Coffee leaves a conical percolator pot through fifteen 4 mm holes in its wall, and this part catches it and pours it into a cup. With heights from the pot's base, the holes lie between 78 and 130 mm and up to 9.2 mm either side of the centre line; the wall's outside radius is 70.7 mm at the base and falls evenly to 50.6 mm at 176 mm. Coffee stands 103 mm high while it boils, steam has to get out here, and the user must be able to brush the inside. It may reach 104 mm from the pot's axis and must stay below the lid's seat at 176 mm. The joint to the wall is watertight, flames touch the outside, and 50,000 are made a year.

An open trough answers both steam and brushing, and it can be pressed in one piece because its walls open toward the pot. It is 0.6 mm DC01EK enamelling steel, blanked, pressed in two draws, trimmed to the cone and enamelled after welding.

The trough starts at 70.6 mm, below the lowest hole, and widens upward to 35 mm at the wall, so its edges pass outside every hole. Its open top begins at 151 mm, 48 mm above the boiling coffee. From there the rim rises 9 degrees to a tip at 156 mm, 84 mm from the axis.

The lip flares 2.2 mm at the tip over its last 4 mm. The heel is rounded at 8 mm, which leaves no sharp corner to clean or to enamel. The trimmed edge follows the wall 0.1 mm away, close enough for a continuous weld.

CAD program (CadQuery, mm):

```python
"""Spout."""

from math import cos, radians, sin, sqrt, tan
import cadquery as cq

SHEET = 0.6
RIM_Z, NECK_R, TAPER = 176, 50.6, 6.5
SPOUT_GAP = 0.1
SPOUT_HEEL_X, SPOUT_HEEL_Z, SPOUT_HEEL_R, SPOUT_HEEL_FILLET = 61, 70, 9, 8
SPOUT_X, SPOUT_Z, SPOUT_RISE = 47, 150, 9
SPOUT_LENGTH, SPOUT_HALF_W = 35.5, 17.5
LIP_H, LIP_FLARE, LIP_R = 4, 2.2, 8
SPOUT_SEAM = {70.6: 0, 72: 5.8, 75: 8.4, 80: 9.4, 90: 10.5, 115: 13.3, 140: 16.1, 147: 16.9, 151: 17.6}  # trim line, height: half width on the wall


def wall_r(z):
    """The cone's outside radius at height z."""
    return NECK_R + (RIM_Z - z) * tan(radians(TAPER))


def spout_form(inset=0, past=0):
    """The spout as a solid: its outside, or inset by the sheet its inside; past carries the lip's flare on."""
    rise = radians(SPOUT_RISE)
    heel = cq.Plane((SPOUT_HEEL_X, 0, SPOUT_HEEL_Z), (-1, 0, 0), (0, 0, 1))
    mouth = cq.Plane((SPOUT_X, 0, SPOUT_Z), (-cos(rise), 0, -sin(rise)), (-sin(rise), 0, cos(rise)))
    flare = LIP_FLARE * (1 + past / LIP_H)
    form = (
        cq.Workplane(heel)
        .workplane(offset=inset)
        .circle(SPOUT_HEEL_R - inset)
        .copyWorkplane(cq.Workplane(mouth))
        .workplane(offset=-LIP_H)
        .ellipse(SPOUT_LENGTH - inset, SPOUT_HALF_W - inset)
        .copyWorkplane(cq.Workplane(mouth))
        .workplane(offset=past)
        .ellipse(SPOUT_LENGTH + flare - inset, SPOUT_HALF_W + flare / 3 - inset)
        .loft(ruled=True)
    )
    rings = form.edges().filter(lambda e: e.IsClosed()).sort(lambda e: e.Center().z)
    form = rings[1].fillet(LIP_R + inset)
    return form.faces("<Z").edges().fillet(SPOUT_HEEL_FILLET - inset)


seam = [(sqrt((wall_r(z) + SPOUT_GAP) ** 2 - half_width ** 2), z) for z, half_width in SPOUT_SEAM.items()]
body = (
    cq.Workplane("XZ")
    .spline(seam)
    .lineTo(0, max(SPOUT_SEAM))
    .lineTo(0, 0)
    .lineTo(wall_r(0) + SPOUT_GAP, 0)
    .close()
    .extrude(2 * SPOUT_HALF_W, both=True)
)
spout = spout_form().cut(spout_form(SHEET, past=1)).cut(body)

result = spout
```
